Design the piece that a cabinet door shuts against and that its latch grips. Sizes are from the latch's axis, x toward the door's free edge.

- Door: 1.5 mm sheet, edge at x = 46. Cabinet skin: 1.5 mm steel, flush with it, edge at x = 48.
- The latch's cam is 62 mm long and 20 wide. It turns from level, when shut, to straight up.
- The cam's front face runs 3.5 mm behind the inner face of door and skin.
- A frame post stands 28 mm behind the skin.
- Holds against a 100 N pull at the latch.
- Stays on the skin for life; painted.

One plate can do both jobs: the door closes on its front and the cam turns behind it. It is 3 mm steel, which leaves the cam 0.5 mm of play, and it can be welded to the skin before painting.

The plate is 36 mm wide, from x = 36 to 72. That gives the door 10 mm to land on and the weld 24 mm of skin. It reaches 60 mm above the latch's axis, so the cam stays behind it until it has swung clear of the edge and can't catch on a corner.

The lower end is folded inward, to 25 mm deep, and stiffens the overhanging strip. It stops about 3 mm short of the post. The upper end stays flat, because the cam sweeps that way.

The model, in CadQuery:

```python
"""Door strike. The door shuts against its front, the latch cam turns behind it.

Drawn from the skin's inner face, level with the latch's axis and 54 mm from it toward the skin; y is up and z outward."""

import cadquery as cq

STRIKE_T = 3

back = -60 - STRIKE_T / 2  # outer face of the bent leg
bend_y, bend_z = back + 2 * STRIKE_T, -2 * STRIKE_T  # centre of the bend, inside radius STRIKE_T

result = (
    cq.Workplane("YZ")
    .moveTo(60, 0)
    .lineTo(bend_y, 0)
    .tangentArcPoint((back, bend_z), relative=False)
    .lineTo(back, -25)
    .lineTo(back + STRIKE_T, -25)
    .lineTo(back + STRIKE_T, bend_z)
    .tangentArcPoint((bend_y, -STRIKE_T), relative=False)
    .lineTo(60, -STRIKE_T)
    .close()
    .extrude(18, both=True)
)
```
